Inside a drone's hub, a flight controller (56 wide, 72 long, 90 g) and a radio receiver (26 x 38 mm, 20 g) need a flat seat above a live 44 V power board. Taking the hub's vertical axis as datum, the controller sits centred on it and the receiver is centred 68 mm behind it, both on foam tape. Four pillars with M3 threads stand at 44 mm to each side and 25 mm fore and aft. Six upright cable plugs, 15.6 x 8.1 mm with the long side tangential, stand on a 55 mm radius every 60 degrees, starting at the right; each must pull straight up past the seat. The space is dry but vibrates.

A loose lead or a dropped screw must not find a metal sheet over live terminals, so this is an insulator: 2.5 mm phenolic laminate, routed to outline. It weighs about 31 g.

The plugs draw the shape. Those at the sides have their inner faces at 51 mm, so the deck stops at 50. Its front and rear edges slope from 33 mm at the sides to 38 mm near the middle, which just carries the controller's corners and keeps clear of the four slanting plugs. Behind, a tongue 30 mm wide runs back to 90 mm between the two rear plugs and carries the receiver.

All corners have a 6 mm radius, including the inner ones where the tongue joins. Four 3.4 mm holes take the pillars' screws.

CAD program (OpenSCAD, mm):

```openscad
// Controller deck.

$fn = 96;

CLEAR_M3 = 3.4;  // ISO 273 clearance hole
PLATE_T = 2.5;
PILLARS = [for (x = [-44, 44], y = [-25, 25]) [x, y]];
DECK_HALF = [[15, -90], [15, -38], [50, -33], [50, 33], [15, 38]];
CORNER_R = 6;
EPS = 0.01;

function both_sides(half) = concat(
    half,
    [for (i = [len(half) - 1 : -1 : 0]) [-half[i].x, half[i].y]]
);

// An anticlockwise outline with rounded corners.
module plan(points, radius) {
    // outer corners
    offset(r = radius) offset(delta = -radius)
        // inner corners
        offset(r = -radius) offset(delta = radius)
            polygon(points);
}

difference() {
    linear_extrude(PLATE_T)
        plan(both_sides(DECK_HALF), CORNER_R);

    for (at = PILLARS)
        translate([at.x, at.y, -EPS])
            cylinder(d = CLEAR_M3, h = PLATE_T + 2 * EPS);
}
```
